Motor leads turn round in the space behind a robot's elbow housing. A removable cover has to close that space.

Datum: a point on the housing's flat rear face, with y upward.
- The face's rounded outline is 136 mm wide. It reaches 124 mm above the datum and 97 mm below.
- Eight M4 threads, 10 mm deep, at (±26, 112), (±59, 30), (±56, −52) and (±22, −89).
- A 1 mm rubber gasket lies between and is squeezed to 0.8 mm.
- The leads and their spare length need 28 mm of depth behind the face, over its middle.
- Nothing may catch a hose that sweeps past: no sharp edges, no screw heads standing proud.
- Clay splashes and knocks from tools.

The yearly need is 1,000, which must not call for an expensive die.

The cover is a shallow bowl cast in A356, like a lid with thick rims at its screws. Sand casting needs only a pattern, and a 5 mm wall stands up to knocks.

It is 38 mm deep outside and 33 mm inside, so the leads have their 28 mm with some to spare. The sides lean in by 1 in 20, which lets the pattern draw. They turn into the flat back over a 24 mm radius, so a hose slides off.

Eight bosses, about Ø22 to Ø25, stand inside the wall and spread the screws' pull on the gasket. Outside, a scallop at each boss lets the M4 head sit on 8 mm of metal, below the surrounding surface. Left as cut, the scallops' rims would be sharp corners of about 90°, on which a hose could catch, so they are rounded to 2 mm. A 3 mm round between each scallop's floor and walls lets that rounding run on without a corner. An M4 × 16 screw then enters the housing by about 7 mm. Only the joint face, the screw seats and the holes are milled.

The part in build123d (millimetres):

```python
"""Rear cover. The origin is on its joint face, 0.8 out from the datum on the housing (the squeezed gasket); y points up and z away from the housing."""

import math
from bisect import bisect
from functools import cache
from itertools import accumulate
from build123d import *

WAYS = {"+X": ((0, 1, 0), (1, 0, 0)), "-X": ((0, -1, 0), (-1, 0, 0)), "+Y": ((1, 0, 0), (0, 1, 0)),
        "-Y": ((1, 0, 0), (0, -1, 0)), "+Z": ((1, 0, 0), (0, 0, 1)), "-Z": ((1, 0, 0), (0, 0, -1))}
HERE = Location()


def facing(way, x=0, y=0, z=0):
    """A seat: a frame on a face, its z pointing out of the metal."""
    return Location(Plane((x, y, z), *WAYS[way]))


def up(z):
    return Pos(0, 0, z)


def polar(r, angle):
    return r * math.cos(math.radians(angle)), r * math.sin(math.radians(angle))


def on(seat, points):
    return [seat * Pos(x, y) for x, y in points]


ELBOW_OFFSET = 135
CLEAR = {3: 3.4, 4: 4.5, 5: 5.5, 6: 6.6, 8: 9, 10: 11, 12: 13.5}
DRAFT = 1.5
ELBOW_REAR = -76
ELBOW_ROWS = [(*row, ELBOW_OFFSET) for row in (
    (ELBOW_REAR - 4, -62, 74, 38, 259, (2.7, 4)), (-20, -63, 80, 36, 267, (2.7, 4, 3.8)), (45, -65, 81, 38, 268, (2.7, 3.6, 6.5)),
    (95, -72, 81, 46, 260, (2.5, 2.8, 3.4)), (118, -79, 81, 52, 248, (2.3, 2.2, 2.4)), (134, -81, 81, 53, 240, (2.2, 2.1, 2.1)))]
REAR_DEPTH = 38
REAR_GRIP = 8
REAR_SINK = 9
REAR_SCREWS = [(side * x, y) for side in (-1, 1) for x, y in ((26, 112), (59, 30), (56, -52), (22, -89))]


def fullness(n):
    return (*n, n[0])[:3] if isinstance(n, tuple) else (n, n, n)


def section(x, y0, y1, z0, z1, n, mid, slope, side):
    """The outline across X at x: y0 to y1 wide at height mid, z0 to z1 high. n: 2 an ellipse, 3 full, 6 nearly square; (above, below) if they differ, and a third for the shoulder on the side of y0. Both halves lean in from mid by slope, the draft."""
    y, half, edges = (y0 + y1) / 2, (y1 - y0) / 2, []
    above, below, shoulder = fullness(n)
    for high, first, second in ((z1 - mid, above, shoulder), (z0 - mid, below, below)):
        if abs(high) < 1e-6:
            edges.append(Edge.make_line((x, y1, mid), (x, y0, mid)))
            continue
        lean = min(slope * abs(high), 0.6 * half)
        turns = [(k * math.pi / 400, first if k < 200 else second) for k in range(401)]
        rise = [abs(math.sin(t)) ** (2 / power) if 0 < k < 400 else 0 for k, (t, power) in enumerate(turns)]
        fine = [Vector(x, y + (half - lean * r) * math.copysign(abs(math.cos(t)) ** (2 / power), math.cos(t)), mid + high * r) for (t, power), r in zip(turns, rise)]
        run = [0, *accumulate((b - a).length for a, b in zip(fine, fine[1:]))]
        spots = [(bisect(run, s := run[-1] * k / 12) - 1, s) for k in range(1, 12)]
        points = [fine[0], *(fine[i] + (fine[i + 1] - fine[i]) * ((s - run[i]) / (run[i + 1] - run[i])) for i, s in spots), fine[-1]]
        ways = [Vector(0, -lean, way * high).normalized() * (run[-1] / 12) for way in (1, -1)]
        edges.append(Edge.make_spline(points, ways, parameters=list(range(13)), scale=False))
    return Wire([edges[side < 0], Edge.make_line((x, y0, mid), (x, y1, mid))] if side else edges)


def outline(points):
    """A face through (x, y), or (x, y, radius) where the corner is rounded."""
    face = Face(Wire.make_polygon([(p[0], p[1]) for p in points]))
    for x, y, radius in (p for p in points if len(p) == 3):
        face = face.fillet_2d(radius, [face.vertices().sort_by_distance((x, y, 0))[0]])
    return face if face.normal_at().Z > 0 else -face


def lobed(lobes):
    """The face that a band round circles (x, y, radius) encloses; they are listed anticlockwise."""
    pairs = list(zip(lobes, lobes[1:] + lobes[:1]))
    ways = [math.degrees(math.atan2(b[1] - a[1], b[0] - a[0]) - math.acos((a[2] - b[2]) / math.dist(a[:2], b[:2]))) for a, b in pairs]
    edges = []
    for (a, b), way, following in zip(pairs, ways, ways[1:] + ways[:1]):
        start, *arc = (Vector(c[:2]) + Vector(polar(c[2], w)) for c, w in (
            (a, way), (b, way), (b, way + (following - way) % 360 / 2), (b, following)))
        edges += [Edge.make_line(start, arc[0]), Edge.make_three_point_arc(*arc)]
    return Face(Wire(edges))


def pad(face, seat, height, mode=Mode.ADD, taper=0):
    extrude(seat * face, amount=height, taper=taper, mode=mode)


def sunk(profile, seats):
    tool = Solid.revolve(Plane.XZ * outline(profile), 360, Axis.Z)
    add([seat * tool for seat in seats], mode=Mode.SUBTRACT)


def drilled(seats, d, depth, above=0):
    sunk([(0, above), (d / 2, above), (d / 2, -depth), (0, -depth)], seats)


def rear_outline(inset=0.0):
    """The housing's section at the rear cover, in the cover's frame."""
    _, y0, y1, z0, z1, n, mid = ELBOW_ROWS[0]
    half = (y1 - y0) / 2 - inset
    wire = section(0, -half, half, z0 - mid + inset, z1 - mid - inset, n, 0, math.tan(math.radians(DRAFT)), 0)
    face = Face(facing("-X").inverse() * wire)
    return face if face.normal_at().Z > 0 else -face


def dome(inset, low, high, edge):
    """The rear cover's shape: drafted sides that round over into a flat back."""
    steps = [(inset + (z - low) * 0.05, z) for z in (low, (low + high - edge) / 2)]
    side = inset + (high - edge - low) * 0.05
    steps += [(side + edge - x + 0.05 * y, high - edge + y) for x, y in (polar(edge, a) for a in (0, 20, 40, 60, 80))]
    return Solid.make_loft([(up(z) * rear_outline(shift)).outer_wire() for shift, z in steps])


@cache
def rear_cover_casting(stock=0):
    with BuildPart() as part:
        add(dome(0, -3, REAR_DEPTH, 24))
        with BuildPart(mode=Mode.SUBTRACT):
            add(dome(5, -4, REAR_DEPTH - 5, 19))
            sunk([(0, -5), (11, -5), (12.5, 40), (0, 40)], on(HERE, REAR_SCREWS))  # screw bosses
        for x, y in REAR_SCREWS:  # scallops for the screws' heads
            mouth = Vector(x, y) + Vector(7 * x ** 3, y ** 3).normalized() * 18
            with BuildPart(mode=Mode.SUBTRACT) as scallop:
                pad(lobed([(x, y, 6), (mouth.X, mouth.Y, 9)]), up(REAR_GRIP + 2), REAR_DEPTH, taper=-2)
                fillet(scallop.edges().group_by(Axis.Z)[0], 3)  # so that the rim has no corner
        rims = [rim for face in part.faces().filter_by(GeomType.PLANE, reverse=True) for rim in face.inner_wires()]
        fillet([edge for rim in rims for edge in rim.edges()], 2)  # a hose sweeps past
        split(bisect_by=Plane.XY.offset(-stock))
    return part.part


with BuildPart() as part:
    add(rear_cover_casting())
    drilled(on(up(REAR_GRIP), REAR_SCREWS), CLEAR[4], REAR_GRIP)
    drilled(on(up(REAR_GRIP), REAR_SCREWS), REAR_SINK, 0, above=REAR_DEPTH)

result = part.part
```
